To shake ash from a stove's grate, the user pulls and pushes a knob outside. This part carries that motion in to the grate. Datum: the guide's axis, at the frame face that stops the knob when pushed in.

- Guide: 8.3 mm bore, from 5.5 to 60.5 mm behind the face.
- The grate's arm has an eye centred 123.5 mm behind the face, in a plate from 21 to 29 mm above the axis. The eye is 10 mm wide along the stroke.
- Nothing may rise more than 44 mm above the axis.
- The knob has an M8 thread 11 mm deep, with a 4 mm lock nut behind it.
- Stroke 40 mm outward, force up to 60 N both ways.
- It works in hot ash dust, without oil.
- 2,500 a year.

A straight rod with its end turned up reaches the eye in one piece, with no joint to clog. I cut it from 8 mm stainless 304, which does not rust in damp ash, thread one end M8 for 16 mm and bend the other.

The upturned end stands 28.5 above the axis, so it fills 7.5 of the eye's 8 mm plate. It has 1 mm of play each way along the stroke. At 60 N, acting 25 above the axis, the bending stress is 1,500 / 50 = 30 MPa.

The bend has a centreline radius of 12, which is one diameter on the inside. Pulled out by 40, it still stops 11 short of the guide. The front end reaches 9 into the knob.

The model, in CadQuery:

```python
"""Riddling rod. Threaded M8 for the knob; its inner end turns up into the grate's eye.

The origin is the rod's front end, on the guide's axis and 9 in front of the frame face; y runs inward, z up.
"""

import cadquery as cq

WALL = 6
ROD_Z = 156
KNOB_Y = -145.5
ROD_D = 8
ROD_BEND = 12
ROD_IN = 9
GRATE_Y = -22
ARM_DROP = 21
SUPPORT_Z = 200
BED_Z = SUPPORT_Z + WALL
ROD_RUN, ROD_RISE = GRATE_Y - KNOB_Y + ROD_IN, BED_Z - ARM_DROP - 0.5 - ROD_Z

path = (
    cq.Workplane("YZ")
    .moveTo(0, 0)
    .lineTo(ROD_RUN - ROD_BEND, 0)
    .tangentArcPoint((ROD_BEND, ROD_BEND))
    .lineTo(ROD_RUN, ROD_RISE)
)

rod = cq.Workplane("XZ").circle(ROD_D / 2).sweep(path)

result = rod
```
